In a robot joint's motor, one ball bearing fixes the rotor lengthwise. This part holds that bearing's outer ring in its seat. Datum: the motor axis and the bearing's rear face, Z 0, with +Z toward the windings.

- Bearing 35 × 47 × 7 mm. Its inner ring, 38.8 mm across, turns and must stay free.
- The bearing stands 0.25 mm proud of the floor round it. That floor is a recess 67 mm in diameter.
- Three M3 × 5 screws come from the far side, at 0°, 120° and 240° on a 60.4 mm circle. Their tips reach Z 2.
- The windings begin at Z 2.5.
- Axial load about 260 N, either way.
- Rotor speed up to 2,565 rpm, 0 to 50 °C, closed space.
- 1,800 a year.

The screws come from the far side and there is no room for nuts under the windings, so the ring must carry the threads itself. In 1.5 mm of sheet an M3 thread has three turns. That is little for aluminium, so I take stainless steel 304, which needs no coating in a closed motor. Each screw carries 260 / 3 = 87 N.

At 1.5 mm thick the ring ends 1 mm short of the windings, and the screws come fully through its threads.

The bore is 42 mm. It overlaps the bearing's outer ring by 2.5 mm and clears the turning inner ring by 1.6 mm. The outside is 66.4 mm, which leaves 1.5 mm of metal outside the threads and 0.3 mm of play in the recess.

The ring touches the bearing before the floor, so tightening the screws clamps the bearing. A laser cuts the blank; the holes are then drilled and tapped.

The model, in build123d:

```python
"""Large bearing retainer."""

from dataclasses import dataclass
from math import asin, cos, degrees, radians, sin
from build123d import *

SHOULDER_OFFSET = 142  # J1 axis to the upper arm
PITCH = {2: 0.4, 3: 0.5, 4: 0.7, 5: 0.8, 6: 1}
CLAMP_JAW = 3
CLAMP_LIP = 3
CLAMP_SIDE = 0.4
RUN_GAP = 1.5
SKIRT_LAP = 1.5
TRUNK_ANGLE = 0
MAGNET_OVER = 2
COIL_INSET = 1.3
WAIST_WALL = 2.5
SEAL_W = 4
SEAL_WALL = 1.2
PLATE_SPIGOT = 3
PLATE_WEB = 6.2
PLATE_DOWEL_OUT = 0.4
BEARING_SINK = 1
RETAINER_T = 1.5
BRAKE_PLATE_T = 3
BOARD_T = 1.6
SUPPORT_T = 1.5
STAR_T = 1.5
LINING_T = 1
THRUST_T = 1
CLUTCH_CONE = 0.25
PIN_D = 5
PIN_FOOT = 5.2
PIN_STROKE = 2.5
CATCH_T = 2.5
CATCH_LOW = 0.3
CATCH_GAP = 0.5
SLEEVE_H = 6.5
ENCODER_GAP = 1.4
RING_H = 6
RING_SET = 1


class JointSize:
    """A joint's sizes. Its frame: z from the output to the cap, x along the side branch, origin where the two meet."""


def joint_size(**sizes):
    """The given sizes, and the stations along the axis that follow from them."""
    j = JointSize()
    vars(j).update(sizes)
    j.seat = j.front - j.coupling_l  # shoulder of the next link
    j.clamp_face = j.front - RUN_GAP
    j.clamp_r, j.clamp_end = j.r + 0.1 - j.band_t, j.seat + CLAMP_SIDE
    j.clamp_middle = (j.clamp_end + j.clamp_face) / 2
    j.mate = j.seat + CLAMP_JAW + CLAMP_LIP  # where link and output flange meet
    j.branch = j.pitch + j.seat  # barrel axis to the shoulder of the branch
    j.ledge = j.front + j.gear_l
    j.ledge_back = j.ledge + j.ledge_t
    j.motor_dowel = j.ledge_back - j.floor_t + 1  # its end in the bulkhead
    j.stack = j.ledge_back + j.overhang + j.coil_gap
    j.coil_end = j.stack + j.stack_l + j.overhang
    j.rim = j.coil_end + j.lead_room  # open end of the motor housing
    j.waist, j.waist_r = j.rim - 4.5 * j.cam_m, j.stator_r + WAIST_WALL  # it is thin under its rim's threads
    j.rear_bearing = j.stack + j.stack_l + MAGNET_OVER + 1
    j.spring = j.rear_bearing + j.bearing_w
    j.retainer = j.ledge_back - BEARING_SINK
    j.retainer_r, j.front_bearing = j.retainer_pcr + j.cam_m, j.retainer - j.bearing_w
    j.seal = j.front_bearing - SEAL_WALL - SEAL_W
    j.chamber = j.rim - PLATE_SPIGOT + PLATE_WEB
    j.brake_hub = j.chamber + 0.5
    j.catch = j.chamber + CATCH_LOW
    j.pin_floor = j.catch - PIN_FOOT - CATCH_LOW
    j.star = j.catch + CATCH_T + CATCH_GAP
    j.thrust = j.star + STAR_T + LINING_T
    j.clip = j.thrust + THRUST_T + j.clutch_t + CLUTCH_CONE
    j.star_r = j.pin_r - PIN_D / 2 - CATCH_GAP
    j.hub_flats, j.hub_step = 2 * j.clip_groove - 0.2, j.thrust - 0.8
    j.lead_r = (j.stator_r - j.bare_rim + j.gap_r + COIL_INSET) / 2
    j.brake_plate = j.catch + CATCH_T + PIN_STROKE
    j.plate_h = j.brake_plate - j.rim
    j.solenoid = j.brake_plate + BRAKE_PLATE_T + SLEEVE_H
    j.tie_angle = TRUNK_ANGLE - degrees(asin((j.notch[0] / 2 + 3.3) / j.post_r))
    j.rotor_bearing = j.shaft_r, j.bearing_r, j.bearing_w
    j.tube_bearing = j.tube_r, j.tail_r, j.tail_w
    j.deck = j.brake_plate + BRAKE_PLATE_T
    j.board = j.brake_plate + j.board_post
    j.support = j.deck + j.posts[0]
    j.cap_seat = j.support + SUPPORT_T + j.posts[1]
    j.motor_ring = j.board - ENCODER_GAP - RING_H
    j.shim, j.shaft_end = j.motor_ring - RING_SET, j.motor_ring + RING_H - RING_SET / 2
    j.plate_dowel_foot = j.board + BOARD_T + PLATE_DOWEL_OUT - j.plate_dowel[1]
    j.joint_ring = j.board + BOARD_T + ENCODER_GAP
    j.shaft_nose = j.front + j.cam_depth + j.cam_web
    j.seam = Plane(Pos(0, 0, j.seam_z) * Rot(0, -j.slant, 0))
    j.hem = Plane(Pos(0, 0, j.seam_z - SKIRT_LAP) * Rot(0, -j.slant, 0))
    j.next = Pos(j.pitch, 0, 0) * Rot(0, 90, 0)  # the output that the branch takes
    return j


LARGE = joint_size(
    name="Large", r=60, branch_r=59, blend=9, front=-60, top=85, pitch=SHOULDER_OFFSET, seam_z=53.5, slant=13,
    arch_top=-28, arch_r=75, cap_round=4, facet_y=40, facet_drop=4, post_r=52,
    wall=3.5, cap_wall=2.5, mouth_r=44, mouth_t=10, ledge_t=8, ledge_r=45,  # housing
    coupling_l=12, band_t=1.8, lip_r=49.7, lip_t=1.8, neck_r=47, coupler=(4, 16), coupler_at=(53.8, 6), coupler_bore=7.4,  # coupling
    web_t=5, dish_r=42.4, hub_r=14, hub_h=5, dowel=(3, 8), dowel_r=44.7, joint_seal_w=8,  # output flange
    tube_r=10, tube_bore=8.5, tube_mouth=-80, tail_r=13.5, tail_w=4,  # cable tube
    m=4, retainer_pcr=30.2, short_screw=("ISO7380", 3, 5), plate_dowel=(3, 24),
    gear_r=55, gear_l=34, race_l=21, brim_t=3, gear_pcr=51, out_r=42.5, out_pcr=38.5, gear_screws=12, out_screws=16,  # reducer
    pilot_r=34, teeth_r=31.75, teeth_w=10, cam_depth=10, cam_web=3, cam_m=3, cam_screws=6, cam_pcr=14.5, cam_bore=18.5, track_r=20,
    stator_r=42.5, gap_r=31.5, magnet_bore=25.5, stack_l=19, overhang=5.5, bare_rim=2.2, coil_gap=1.5, lead_room=5.5,  # motor
    can_r=48.5, can_flange_r=55, can_flange_t=7, can_pcr=52, floor_t=4, nose_r=27, window=(32, 2.4), plate_pcr=45.5,
    shaft_r=17.5, shaft_bore=11.5, bearing_r=23.5, bearing_w=7, shoulder_r=21, seal_r=23.5, spring_h=2.2, spring_t=0.6,
    star_arms=4, star_hub=21.5, star_root=8, star_round=12, pin_r=36, chamber_r=42.5, clutch_d=(51.5, 35.5), clutch_t=0.6,  # brake
    clip_t=1.5, clip_groove=16.5, clip_w=3.9, clip_lug=5.6, ring_r=22, ring_bore=15, shim_r=21, reader_r=18.4,
    phase_wire=(16, 11), brake_l=50, loop_l=(56, 50),  # the motor leads' gauge and amps; free lengths
    board_r=55, deck_r=55.2, notch=(24, 9), board_post=18, posts=(40, 7), grommet=(6, 2.8, 9))


def polar(r, angle, z=0):
    return r * cos(radians(angle)), r * sin(radians(angle)), z


def spaced(count, start=0):
    return [start + 360 * k / count for k in range(count)]


def on_circle(r, angles, z, down=False):
    """Places on a bolt circle; their z axes point out of the work."""
    return [Pos(*polar(r, a, z)) * Rot(180 * down, 0, 0) for a in angles]


def corners(profile):
    """A half section's corners (r, z); a third number chamfers that corner."""
    out = []
    for before, here, after in zip([profile[-1], *profile], profile, [*profile[1:], profile[0]]):
        at = Vector(*here[:2])
        cut = [at + (Vector(*other[:2]) - at).normalized() * here[2] for other in (before, after)] if any(here[2:]) else [at]
        out += [(p.X, p.Y) for p in cut]
    return out


def half_section(profile):
    with BuildSketch(Plane.XZ) as half:
        with BuildLine():
            Polyline(*corners(profile), close=True)
        make_face()
    return half.sketch


def ring_profile(inner, outer, z0, z1):
    return [(inner, z0), (outer, z0), (outer, z1), (inner, z1)]


@dataclass
class Holes:
    """Like holes: drilled d across and deep; tapped M tap over the length thread, reamed, or flat at the bottom."""
    at: list
    d: float
    deep: float
    tap: float = 0
    thread: float = 0
    pitch: float = 0
    ream: bool = False
    flat: bool = False
    through: bool = False


def tapped(at, m, thread, through=False, pitch=0):
    pitch = pitch or PITCH[m]
    return Holes(at, m - pitch, thread if through else thread + 3 * pitch, m, thread, pitch, through=through)


def drill(*patterns):
    """Cuts hole patterns into the part that is being built."""
    for holes in patterns:
        for d, deep in ((holes.d, holes.deep * (holes.deep > holes.thread)), (holes.tap, holes.thread)):
            if d and deep:
                with Locations(*holes.at):
                    Cylinder(d / 2, deep, align=(Align.CENTER, Align.CENTER, Align.MAX), mode=Mode.SUBTRACT)


def turned(profile, *patterns):
    """A revolved piece with its holes."""
    with BuildPart() as piece:
        revolve(half_section(profile), Axis.Z)
        drill(*patterns)
    return piece.part


def retainer_screw_places(j, z):
    return on_circle(j.retainer_pcr, spaced(3), z, down=True)


def retainer_threads(j):
    return tapped(retainer_screw_places(j, 0), j.cam_m, RETAINER_T, through=True)


def bearing_retainer(j, *holes):
    """Clamps the located bearing's outer ring; its screws come from the reducer's side."""
    return turned(ring_profile(j.shoulder_r, j.retainer_r, 0, RETAINER_T), *holes)


result = bearing_retainer(LARGE, retainer_threads(LARGE))
```
